Last before the output of a small servo, this gear is driven at 4 : 1 by a 10-tooth pinion (module 0.3, shift +0.4, centres 7.5 mm) and drives a 30-tooth wheel (module 0.4, shift -0.3, centres 8.4 mm) that must give 0.88 N m at stall. It runs on a fixed hardened 1.8 mm pin between thrust faces at z = 0 and 5.05; the output wheel lies from z = 0.05 to 2.75 with a shaft 4 mm across above it, and the driving pinion lies opposite, from z = 2.75 to 5.05, on a hub 7.5 mm across that ends at 2.75. Weight counts, bores under 3 mm can't be ground or honed, and 20,000 are made each year.

The output wheel's 0.88 N m at a 6 mm radius is 147 N on the teeth. 2.5 : 1 needs a 12-tooth pinion, whose roots see 147 / (2.7 x 0.4 x 0.3) = 450 MPa. I choose 16MnCr5, metal injection moulded with both sets of teeth in one piece, then case-hardened.

The pinion faces down and is 3 long, so it covers the whole output wheel. Above it the 40-tooth wheel is 1.9 thick. It runs 0.25 over the driving gear's hub, and its tips, 6.2 from the axis, pass the output shaft with 0.2 to spare.

A ring 0.9 deep is cored out of the wheel's upper face and saves about 0.3 g. The bore is reamed to 1.83 through the full 4.9. The 0.03 of play allows for movement in hardening, and the long bore keeps the gear upright.

The model, in build123d:

```python
"""Third gear. Its pinion faces down, and stands on the thrust face at z = 0."""

import math
from collections import namedtuple
from build123d import *

Gear = namedtuple("Gear", "module teeth shift thinning addendum dedendum pressure_angle", defaults=(1, 1.25, 20))
WHEEL_3 = Gear(0.3, 40, -0.35, 0.03)
PINION_3 = Gear(0.4, 12, 0.3, 0.01, 0.95)


def pitch_r(gear):
    return gear.module * gear.teeth / 2


def tip_r(gear):
    return pitch_r(gear) + gear.module * (gear.addendum + gear.shift)


def base_r(gear):
    return pitch_r(gear) * math.cos(math.radians(gear.pressure_angle))


def root_r(gear):
    return pitch_r(gear) - gear.module * (gear.dedendum - gear.shift)


MIDDLE_PIN_D = 1.8
RUN = 0.03
LEAD_IN = 0.15
GEAR_3_L = 4.9
PINION_3_B = 3
DISH_3 = (4.2, 9.2, 0.9)                  # a ring cored out of a wheel: its two diameters and its depth


def polar(r, angle):
    return r * math.cos(angle), r * math.sin(angle)


def half_tooth(gear, r):
    """Half the angle that an involute tooth spans at radius r; radial inside the base circle."""
    alpha = math.radians(gear.pressure_angle)
    here = math.acos(base_r(gear) / max(r, base_r(gear)))
    thickness = gear.module * (math.pi / 2 + 2 * gear.shift * math.tan(alpha)) - gear.thinning
    return thickness / (2 * pitch_r(gear)) + math.tan(alpha) - alpha - math.tan(here) + here


def root_round(gear):
    """The radius at which the flanks run into a full round that touches the root circle."""
    base, radius = base_r(gear), 0
    for _ in range(30):
        centre = root_r(gear) + radius
        radius = (radius + min(base, centre) * (math.pi / gear.teeth - half_tooth(gear, centre))) / 2
    roll = math.sqrt(max(centre ** 2 - base ** 2, 0)) - radius
    return math.hypot(base, roll) if roll > 0 else math.sqrt(centre ** 2 - radius ** 2)


def teeth(gear, z=0, tip=None, root=None, play=0):
    """A toothed outline at height z, with its first tooth on +x. The roots are full rounds, unless a flat root's radius is given."""
    tip, foot, root = tip or tip_r(gear), root or root_round(gear), root or root_r(gear)
    start = base_r(gear) if base_r(gear) - foot > 0.05 else foot
    radii = (start, 0.55 * start + 0.45 * tip, tip)
    step, edges = 2 * math.pi / gear.teeth, []
    for k in range(gear.teeth):
        def at(r, side, tooth=k):
            return *polar(r, tooth * step + side * (half_tooth(gear, r) + play / r)), z
        if start > foot:
            edges += [Edge.make_line(at(foot, side), at(start, side)) for side in (-1, 1)]
        edges += [Edge.make_three_point_arc(*(at(r, side) for r in radii)) for side in (-1, 1)]
        edges.append(Edge.make_three_point_arc(at(tip, -1), at(tip, 0), at(tip, 1)))
        edges.append(Edge.make_three_point_arc(at(foot, 1), at(root, 0, k + 0.5), at(foot, -1, k + 1)))
    return Face(Wire.combine(edges)[0])


def turned(profile):
    """A half section (radius, height) to revolve about z."""
    with BuildSketch(Plane.XZ) as sketch:
        Polygon(*profile, align=None)
    return sketch.sketch


def pin_bore(d, z0, z1):
    """A reamed running bore, with a lead-in at each end."""
    r = (d + RUN) / 2
    return turned([(0, z0), (r + LEAD_IN, z0), (r, z0 + LEAD_IN), (r, z1 - LEAD_IN), (r + LEAD_IN, z1), (0, z1)])


def dish(inner_d, outer_d, depth, z, way):
    """A drafted ring that is cored into a wheel's face at z, upward (way 1) or downward (way -1)."""
    return turned([(inner_d / 2, z), (outer_d / 2, z), (outer_d / 2 - 0.3, z + way * depth), (inner_d / 2 + 0.3, z + way * depth)])


with BuildPart() as gear:
    extrude(teeth(PINION_3), PINION_3_B)
    extrude(teeth(WHEEL_3, PINION_3_B), GEAR_3_L - PINION_3_B)
    revolve(dish(*DISH_3, GEAR_3_L, -1), Axis.Z, mode=Mode.SUBTRACT)
    revolve(pin_bore(MIDDLE_PIN_D, 0, GEAR_3_L), Axis.Z, mode=Mode.SUBTRACT)

result = gear.part
```
